This block carries the free end of a ball screw in a linear module and stops the slider in a crash.

Origin on the screw's axis at the block's rear; y points into the stroke, z up.

- Floor at z = −22. Two 4 mm dowels stand 4.5 out of it at x = ±15.5, y = 8, and may scatter in distance. M6 threads at x = ±15.5, y = 23.
- Bearing 26 × 8 at y = 4 to 12. It must slide as the screw grows.
- Two bumpers, 16 in diameter and 16 long, on M4 studs, 6 long, at x = ±9.5, z = 22, facing the stroke from y = 16. Together they bring 5 kN.
- A cover or its spacers rest at z = 31, on M4 screws at x = ±21.5, y = 8.
- The slider's notch leaves x = ±29.5. Beyond y = 24 only the space below z = −8 is free, up to y = 31.

Two per robot, 1,000 a year.

The crash load sets the shape: 5 kN pushes 44 mm above the floor and tips the block backward. A foot 8 mm thick therefore runs forward to y = 30 and takes the M6 screws on the side that lifts. Each carries 5,000 × 44 / 23 / 2 = 4.8 kN. The bumpers reach out to x = ±17.5 above these screws and bar a key from above, so they are screwed in by hand once the M6 screws are tight, and come out again before the block is taken off.

The upright is 54 mm wide and 16 mm thick. Its weakest section lies 6 mm below the bore's middle, where 31 mm of width remain: 5,000 × 28 / (31 × 16² / 6) = 106 MPa. That is well below the yield of 6061-T6, from which the block is milled and then anodised.

The 26 mm bore goes straight through without a shoulder, so the bearing can slide. In the sole a reamed hole and a slot, 1 mm longer than wide, go over the dowels and take up their scatter. Threads for bumpers and cover are M4.

The part in FreeCAD (millimetres):

```python
"""Tail block."""

import FreeCAD as App
import Part
from FreeCAD import Vector

BACK = Vector(0, 1, 0)
UP = Vector(0, 0, 1)
DOWN = Vector(0, 0, -1)
SIDES = (-1, 1)
PITCH = {3: 0.5, 4: 0.7, 5: 0.8, 6: 1.0}  # ISO metric coarse
CLEAR = {3: 3.4, 4: 4.5, 5: 5.5, 6: 6.6}  # ISO 273, medium
DRILL_POINT = 0.182  # height of a 140 degree point, in diameters
LEAD_IN = 0.4  # chamfer at the mouth of each seat and dowel hole
DOWEL_SLOT = 1
BEARING_OUTSIDE = 26
BUMPER_X = 9.5
AXIS_HEIGHT = 22  # of each screw over the floor of its base
BLOCK_TOP = 31
FOOT_T = 8
BUMPER_Z = 22
BLOCK_DOWEL_X = 15.5
BLOCK_DOWEL_DEEP = 6
FOOT_TOP = FOOT_T - AXIS_HEIGHT
TAIL_HALF = 27
TAIL_T = 16
TAIL_LENGTH = 30


def blind_hole(d, depth, core, deep, point, way):
    """A hole to depth, over the deeper one that is drilled first, with its drill point."""
    return [
        Part.makeCylinder(d / 2, depth, point, -way),
        Part.makeCylinder(core / 2, deep, point, -way),
        Part.makeCone(core / 2, 0, DRILL_POINT * core, point - way * deep, -way),
    ]


def tapped(m, way, points, depth):
    cutters = []
    for point in points:
        cutters += blind_hole(m, depth, m - PITCH[m], depth + 2 * PITCH[m], point, way)
    return cutters


def hole_and_slot(d, way, points, depth):
    """Goes over a pair of dowels whose distance may scatter: a reamed hole, and a slot that points at it."""
    hole, slot = points
    along = (slot - hole).normalize()
    across = along.cross(way) * (d / 2)
    start = slot - along * (DOWEL_SLOT / 2)
    end = slot + along * (DOWEL_SLOT / 2)
    outline = Part.Wire([
        Part.LineSegment(start - across, end - across).toShape(),
        Part.Arc(end - across, end + along * (d / 2), end + across).toShape(),
        Part.LineSegment(end + across, start + across).toShape(),
        Part.Arc(start + across, start - along * (d / 2), start - across).toShape(),
    ])
    return blind_hole(d, depth, d - 0.1, depth + 1, hole, way) + [Part.Face(outline).extrude(way * -depth)]


def screw_holes(m, way, points, depth):
    return [Part.makeCylinder(CLEAR[m] / 2, depth + 1, point, -way) for point in points]


def pairs(x, y, z):
    """A point and its image across x = 0."""
    return [Vector(side * x, y, z) for side in SIDES]


feet = screw_holes(6, UP, pairs(BLOCK_DOWEL_X, 23, FOOT_TOP), FOOT_T)
dowels = hole_and_slot(4, DOWN, pairs(BLOCK_DOWEL_X, TAIL_T / 2, -AXIS_HEIGHT), BLOCK_DOWEL_DEEP)
cover = tapped(4, UP, pairs(21.5, TAIL_T / 2, BLOCK_TOP), 10)
bumpers = tapped(4, BACK, pairs(BUMPER_X, TAIL_T, BUMPER_Z), 7)  # fitted after the feet's screws, which the bumpers bar, and before the cover

corner = Vector(-TAIL_HALF, 0, -AXIS_HEIGHT)
block = Part.makeBox(2 * TAIL_HALF, TAIL_T, AXIS_HEIGHT + BLOCK_TOP, corner)
foot = Part.makeBox(2 * TAIL_HALF, TAIL_LENGTH, FOOT_T, corner)
block = block.fuse(foot).removeSplitter()

seat = Part.makeCylinder(BEARING_OUTSIDE / 2, TAIL_T + 1, Vector(0, TAIL_T, 0), -BACK)
block = block.cut([seat] + feet + dowels + cover + bumpers).removeSplitter()

# Lead-ins of the bearing's seat, the dowel hole and its slot
seat_mouth = [e for e in block.Edges if (e.CenterOfMass - Vector(0, TAIL_T, 0)).Length < 0.01]
dowel_mouths = [
    e for e in block.Edges
    if abs(e.CenterOfMass.z + AXIS_HEIGHT) < 0.01 and abs(e.CenterOfMass.y - TAIL_T / 2) < 3
]
block = block.makeChamfer(LEAD_IN, seat_mouth + dowel_mouths)

result = block
Part.show(result)
```
